- Two of these a table, 80 a year, tie the legs of a turntable's welded frame together at the sides.
- The legs are 80 mm square tubes with corners rounded to 8 mm, centred 816 mm apart along the rail. They run from feet on the floor to a deck plate whose underside is 480 mm up.
- The rail's centre line lies 175 mm above the floor, in line with the leg centres.
- On one side, a flat sheet cover lies against the outer faces of the legs and must not be pushed out.
- Load: braking the table puts 5,700 N m into the deck. Shared by four legs 566 mm from the axis, that is 2.5 kN a leg, of which 1.75 kN acts along the rail.
- Dry hall floor, behind covers.

The rail keeps the legs square when the table brakes. Suppose it took a leg's whole bending moment: 1.75 kN × 0.48 m = 840 N m. A tube of 80 × 80 × 4 mm has a section modulus of about 28 cm³, so the stress is about 30 MPa, far below the yield of S235.

Strength would allow a smaller tube. The 80 mm section brings the rail's outer face flush with the legs, so the cover lies flat as long as no weld stands out there. The legs' rounded corners leave a flat 80 - 2 × 8 = 64 mm wide, so the rail is welded along its top and bottom edges, 64 mm each, and not up its sides. The 840 N m, over the 76 mm between the tube's top and bottom walls, puts 11 kN into each weld. With a throat of 3 mm that is about 58 MPa, which a weld in S235 bears easily.

The length is 816 - 80 = 736 mm, face to face between the legs. Both ends are sawn square and there are no holes, so the rail needs one saw setting and no drilling. It is welded in before the frame is powder coated.

CAD program (CadQuery, mm):

```python
"""Table side rail, drawn along z with the origin at its middle; in the table it lies level, 175 above the floor."""

import cadquery as cq

TABLE_TUBE = 80
TABLE_LEG = (393, 408)


def box_tube(w, h, wall, start, end):
    outside = (
        cq.Workplane("XY", origin=(0, 0, start))
        .rect(w, h)
        .extrude(end - start)
        .edges("|Z")
        .fillet(2 * wall)
    )
    opening = (
        cq.Workplane("XY", origin=(0, 0, start))
        .rect(w - 2 * wall, h - 2 * wall)
        .extrude(end - start)
        .edges("|Z")
        .fillet(wall)
    )
    return outside.cut(opening)


half = TABLE_LEG[1] - TABLE_TUBE / 2

result = box_tube(TABLE_TUBE, TABLE_TUBE, 4, -half, half)
```
